A 6.8 kg battery stands in a shallow tray in the robot's base and must not jump or tip when the robot is knocked or falls over. Design what holds it down.

Datum: the centre of the pack's underside. The pack is 160 mm wide, 185 mm long and 144 mm high. M4 threads lie at 95 mm to each side and 15 mm fore and aft, under a flat seat that is level with the datum. A foam pad, 4 mm thick when free, goes on top of the pack and should be squeezed to 3 mm, so that packs of slightly different height sit tight.

Count on 200 N upward, spread by the pad. Sockets in the pack's top begin about 50 mm behind its middle and must stay free. Suspension parts begin 109 mm to each side. It is unscrewed from above with a hexagon key whenever the pack is changed. One per robot, 3,000 a year.

I bridge the pack with one bent strip, 50 mm wide, so the sockets behind it stay free and four screws release everything.

Inside, the legs are 162 mm apart, which gives the pack 1 mm on each side. The top's underside is 147 mm above the seat, which squeezes the foam to 3 mm. The feet turn outward and end at 103 mm, within the room beside the suspension. Their 4.5 mm holes sit at 95 mm, far enough from the bend for a screw head to lie flat.

The material is 1.9 mm mild steel, laser-cut, bent four times and zinc plated. With 200 N spread over the top, 200 × 162/8 = 4,050 N mm over a section of 30 mm³ gives 135 MPa, against 235 at yield. The feet see less. The pack's end stops are the tray's business, so the strap has no flanges of its own.

CAD program (build123d, mm):

```python
"""Battery strap."""

from build123d import *

CUT = Mode.SUBTRACT
BOTH = (-1, 1)
T_ARM = 4.76
T_DECK = 3.04
T_THIN = 1.9
BEND_R = {T_THIN: 2, T_DECK: 4, T_ARM: 7}
BATTERY, BATTERY_Y, STRAP_W, FOAM_T = (160, 185, 144), 67.5, 50, 4
STRAP_SCREWS = [(s * 95, BATTERY_Y + t * 15) for s in BOTH for t in BOTH]


def folded(points, t):
    """The section of a bent sheet: t thick on the left of a line of points, with round bends."""
    line = [Vector(p) for p in points]
    lefts = [Vector(-(q - p).Y, (q - p).X).normalized() for p, q in zip(line, line[1:])]
    other = [p + (a + b) * (t / (1 + a.dot(b))) for p, a, b in zip(line, lefts[:1] + lefts, lefts + lefts[-1:])]
    with BuildSketch() as sketch:
        Polygon(*line, *other[::-1], align=None)
        for k in range(1, len(line) - 1):
            inner, outer = (other[k], line[k]) if lefts[k - 1].cross(lefts[k]).Z > 0 else (line[k], other[k])
            for corner, r in ((inner, BEND_R[t]), (outer, BEND_R[t] + t)):
                fillet(sketch.vertices().sort_by_distance(corner)[0], r)
    return sketch.sketch


def bent(points, t, along, start, end):
    """A bent strip from start to end along x (its section in y and z) or along y (its section in x and z)."""
    with BuildPart() as strip:
        extrude((Plane.YZ.offset(start) if along == "x" else Plane.XZ.offset(-start)) * folded(points, t), end - start, dir=(along == "x", along == "y", 0))
    return strip.part


def bores(places, d, z0, z1):
    """Upright holes at these places."""
    return [Solid.make_cylinder(d / 2, z1 - z0, Plane((x, y, z0))) for x, y in places]


side, top = BATTERY[0] / 2 + 1, BATTERY[2] + FOAM_T - 1
with BuildPart() as strap:
    add(bent([(-103, 0), (-side, 0), (-side, top), (side, top), (side, 0), (103, 0)], T_THIN, "y", -STRAP_W / 2, STRAP_W / 2))
    add(bores([(x, y - BATTERY_Y) for x, y in STRAP_SCREWS], 4.5, 0, T_THIN), mode=CUT)

result = strap.part
```
